The kicker motor of our soccer robot lies in a half-round seat, and this part holds it down. It also supports the front of the top deck.

From the motor's axis: the can is 35.8 mm across, the lower seat ends 0.4 mm below, and the deck's underside is 42 mm above. Two M4 rods, 25 mm either side, pass through and pull 150 N each. Acrylic shrinks more than steel, so each rod loses 42 N if the robot cools by 20 K. Friction on the can must hold 2 N m when the motor stalls, so the two halves may not meet.

One M3 countersunk screw in the deck sits right over this part, 3 mm to one side of the middle. Its head is 6.7 mm across and could stand up to 1 mm proud if badly sunk. It must not lift the deck.

Indoors, assembled by pupils, four a year.

Height follows from the neighbours: 0.4 mm above the axis to the deck at 42 mm, with a 35.8 mm seat below. I keep at least 22.6 mm of solid acrylic over the can, so this half is stiff. It is milled in outline, 64 × 10 mm, and drilled on edge for the rods.

The 0.8 mm gap between the halves sends all 300 N through the can. At a friction of 0.2 that holds 2.1 N m, barely over the stall torque, and 5 K of cooling uses up the margin. After 20 K the rods pull 108 N each and hold 1.55 N m, which is 0.45 too little. So I have the can bedded in both seats in a film of neutral-cure silicone, of a kind sold for acrylic, which would bear only 0.1 MPa if it held the 2 N m alone, about a tenth of its strength. The pupils tighten the rods before it skins, and don't run the kicker for a week, because the film cures from its edges and is 10 mm wide. To change the motor, they have to cut it free. The hold should be tried, cold as well.

For the deck screw I mill a dip 1.5 mm deep across the top. Its flat floor is 13 mm long and centred, while the head reaches only 6.4 mm from the middle. Pupils can therefore fit the cap either way round, and a proud head still does not touch it. The deck rests on the full-height shoulders around the rods.

The part in build123d (millimetres):

```python
"""Kicker cap."""

from build123d import *

DECK_T = 4
GROUND = 4
DECK_GAP = 110
LOWER_TOP = GROUND + DECK_T
UPPER_UNDER = LOWER_TOP + DECK_GAP
M4_HOLE = 4.5
LEAD_IN = 0.4
BLOCK_W, BLOCK_T, SCREW_PITCH = 64, 10, 50
CLAMP_GAP = 0.8
BELLY_R, BELLY_BLEND = 24, 16  # for a lower half with a rounded belly; this cap has none
DIP_L, DIP_R, DIP_DEPTH = 13, 3.5, 1.5  # in the kicker cap's top, clear of the deck screw's head
KICKER_Z = 76
PLATE_T = 2
GEAR_ROOM = 13
KICKER = dict(box=GEAR_ROOM + 2 * PLATE_T, boss=8.5, shaft=24.5, can_d=35.8, can_l=59, cap=3.5, hub=(13, 3.5), tags=28, core=(23, 30), spindle=3)


def has_belly(y0):
    return -BELLY_R < y0 < 0


def block_blank(y0, y1):
    """Half of a motor clamp without its seat, from y0 to y1 above the motor's axis."""
    with BuildSketch() as blank:
        if has_belly(y0):
            Circle(BELLY_R)
            Rectangle(BLOCK_W, -2 * y0, mode=Mode.SUBTRACT)
            split(bisect_by=Plane.XZ)
        with Locations((0, y0)):
            Rectangle(BLOCK_W, y1 - y0, align=(Align.CENTER, Align.MIN))
        if has_belly(y0):
            fillet([v for v in blank.vertices() if abs(v.Y - y0) < 0.01 and abs(v.X) < BELLY_R], BELLY_BLEND)
    return blank.sketch


def block_outline(y0, y1, seat, dip=False):
    blank = block_blank(y0, y1)
    with BuildSketch() as outline:
        add(blank)
        Circle(seat / 2, mode=Mode.SUBTRACT)
        chamfer([v for v in outline.vertices() if abs(v.X) < seat / 2 + 0.01 and abs(v.Y) < CLAMP_GAP], LEAD_IN)
        if dip:
            with Locations((0, y1 + DIP_R - DIP_DEPTH)):
                SlotCenterToCenter(DIP_L, 2 * DIP_R, mode=Mode.SUBTRACT)
    return outline.sketch


# The seat has the can's own diameter: the silicone that beds the can is a mere film
KICKER_CAP = (CLAMP_GAP / 2, UPPER_UNDER - KICKER_Z, KICKER["can_d"], None)


def block(y0, y1, seat, opening, dip=False):
    outline, window = block_outline(y0, y1, seat, dip), opening and opening()
    with BuildPart() as piece:
        extrude(outline, -BLOCK_T)
        if window:
            extrude(window, -BLOCK_T, mode=Mode.SUBTRACT)
        for y, turn in ((y0, 90), (y1, -90)):
            with Locations(*[Pos(s * SCREW_PITCH / 2, y, -BLOCK_T / 2) * Rot(turn, 0, 0) for s in (-1, 1)]):
                CounterSinkHole(M4_HOLE / 2, M4_HOLE / 2 + LEAD_IN, y1 - y0, 90)
    return piece.part


result = block(*KICKER_CAP, dip=True)
```
